Each C19 connector has three identical contacts that grip the inlet's blades. Datum: connector face y = 0, cord toward +y, x and z from the blade's axis.

- Blade 6 mm wide, 2 mm thick. First touch between 6.45 and 8.0 behind the face, wherever the contact sits in its pocket.
- Pocket: front wall at y = 6.7, open at y = 38, where it is 9.0 wide (x from -3.9 to 5.1) and 4.7 high. Each side closes in by 0.5° toward the front.
- A stop from behind ends at y = 30.6.
- Core of 1.5 mm², from the rear; 13 A continuous.
- The blade may sit slightly off position, so the contact must follow it.
- No solder, no separate spring.
- 300,000 a year, dry indoor air.

With no separate spring, the contact metal has to be the spring: C260 brass strip, 0.6 mm, stamped, folded and tinned. Two leaves close to a gap of about 1.55 mm, and a 2 mm blade opens each by a little over 0.2. I expect about 5 N a leaf, to be measured.

The flared lips meet the blade about 7.5 mm behind the face. The contact can slide 0.3 forward and 0.2 back. When it sits high or low in the pocket, the very tip of one lip can meet the blade, 0.5 further forward. So first touch stays between 6.7, at the pocket's front wall, and 7.7.

A box folded from the same strip, y 17 to 23, ties the leaves together through one side web; a relief of 1 mm radius eases the corner where they meet it. The box is 8 x 4 mm, loose in the pocket, so the contact follows the blade.

The tightest section for the full current is the root of the crimp barrel, 5.0 x 0.6 mm: 13 / 3.0 = 4.3 A/mm². The barrel ends at 30.4, just ahead of the stop.

CAD program (FreeCAD, mm):

```python
"""Socket contact."""

import math
import FreeCAD as App
import Part
from FreeCAD import Vector

BARREL_R, BARREL_CURL = 0.9, 290  # crimp barrel for 1.5 mm2; drawn as it leaves the die, before the crimp closes it
CONTACT_T, CONTACT_W, CONTACT_R, CONTACT_H, CONTACT_GAP = 0.6, 6.6, 0.8, 4, 1.5  # floats in its pocket; a blade of 2 spreads the gap, at 5 N a leaf
LIP_Y, LIP_RISE, WAIST_Y, LEAF_Y, RELIEF_R, BOX_YS, BARREL_YS = 7.1, 0.4, 8.3, 14, 1, (17, 23), (25.4, 30.4)
LEAF_Z, WAIST_Z = (CONTACT_H - CONTACT_T) / 2, (CONTACT_GAP + CONTACT_T) / 2
LEAF_PATH = [(LIP_Y, -WAIST_Z - LIP_RISE), (WAIST_Y, -WAIST_Z), (LEAF_Y, -LEAF_Z), (BOX_YS[1], -LEAF_Z)]
WEB_X = CONTACT_W / 2 + CONTACT_R + CONTACT_T / 2
BOX_PATH = [(0, -LEAF_Z), (WEB_X, -LEAF_Z), (WEB_X, LEAF_Z), (0, LEAF_Z)]


def bent_strip(corners, axis, thickness, radius):
    """Section of a strip whose middle line runs through the corners."""
    normals = [axis.cross((b - a).normalize()) for a, b in zip(corners, corners[1:])]
    half = thickness / 2

    bends = []  # centre, radius (negative for a right turn) and the normals along the arc
    for corner, n, m in zip(corners[1:-1], normals, normals[1:]):
        r = math.copysign(radius + half, n.cross(m).dot(axis))
        centre = corner + (n + m) * (r / (1 + n.dot(m)))
        bends.append((centre, r, (n, (n + m).normalize(), m)))

    first = last = corners[0] + normals[0] * half
    curves = []
    for centre, r, directions in bends:
        start, middle, end = [centre - d * (r - half) for d in directions]
        curves += [Part.LineSegment(last, start), Part.Arc(start, middle, end)]
        last = end
    tip = corners[-1] + normals[-1] * half
    curves.append(Part.LineSegment(last, tip))
    last = corners[-1] - normals[-1] * half
    curves.append(Part.LineSegment(tip, last))
    for centre, r, directions in reversed(bends):
        end, middle, start = [centre - d * (r + half) for d in directions]
        curves += [Part.LineSegment(last, start), Part.Arc(start, middle, end)]
        last = end
    tail = corners[0] - normals[0] * half
    curves += [Part.LineSegment(last, tail), Part.LineSegment(tail, first)]
    return Part.Face(Part.Wire([curve.toShape() for curve in curves]))


def barrel(origin, thickness):
    """Section of a crimp barrel that curls up from the underside of a strip at the origin."""
    outer_r = BARREL_R + thickness

    def at(r, turn):
        angle = math.radians(turn - 90)
        return origin + Vector(r * math.cos(angle), 0, outer_r + r * math.sin(angle))

    curves = [
        Part.Arc(at(outer_r, 0), at(outer_r, BARREL_CURL / 2), at(outer_r, BARREL_CURL)),
        Part.LineSegment(at(outer_r, BARREL_CURL), at(BARREL_R, BARREL_CURL)),
        Part.Arc(at(BARREL_R, BARREL_CURL), at(BARREL_R, BARREL_CURL / 2), at(BARREL_R, 0)),
        Part.LineSegment(at(BARREL_R, 0), at(outer_r, 0)),
    ]
    return Part.Face(Part.Wire([curve.toShape() for curve in curves]))


def make_socket_contact():
    """Two leaves on a folded box, and a crimp barrel behind the lower one."""
    leaf_corners = [Vector(-CONTACT_W / 2, y, z) for y, z in LEAF_PATH]
    leaf = bent_strip(leaf_corners, Vector(1, 0, 0), CONTACT_T, CONTACT_R).extrude(Vector(CONTACT_W, 0, 0))
    strip = Part.makeBox(
        CONTACT_W, BARREL_YS[1] - BOX_YS[0], CONTACT_T, Vector(-CONTACT_W / 2, BOX_YS[0], -CONTACT_H / 2)
    )
    box_corners = [Vector(x, BOX_YS[1], z) for x, z in BOX_PATH]
    box = bent_strip(box_corners, Vector(0, -1, 0), CONTACT_T, CONTACT_R).extrude(
        Vector(0, BOX_YS[0] - BOX_YS[1], 0)
    )
    upper_leaf = leaf.mirror(Vector(0, 0, 0), Vector(0, 0, 1))
    contact = leaf.fuse(strip).fuse(box).fuse(upper_leaf).removeSplitter()

    relief = Part.makeCylinder(  # eases the corner where the leaves meet the web
        RELIEF_R, 2 * CONTACT_H, Vector(CONTACT_W / 2, BOX_YS[0] - RELIEF_R, -CONTACT_H)
    )
    crimp = barrel(Vector(CONTACT_W / 2, BARREL_YS[1], -CONTACT_H / 2), CONTACT_T).extrude(
        Vector(0, BARREL_YS[0] - BARREL_YS[1], 0)
    )
    return contact.cut(relief).fuse(crimp).removeSplitter()


result = make_socket_contact()
Part.show(result)
```
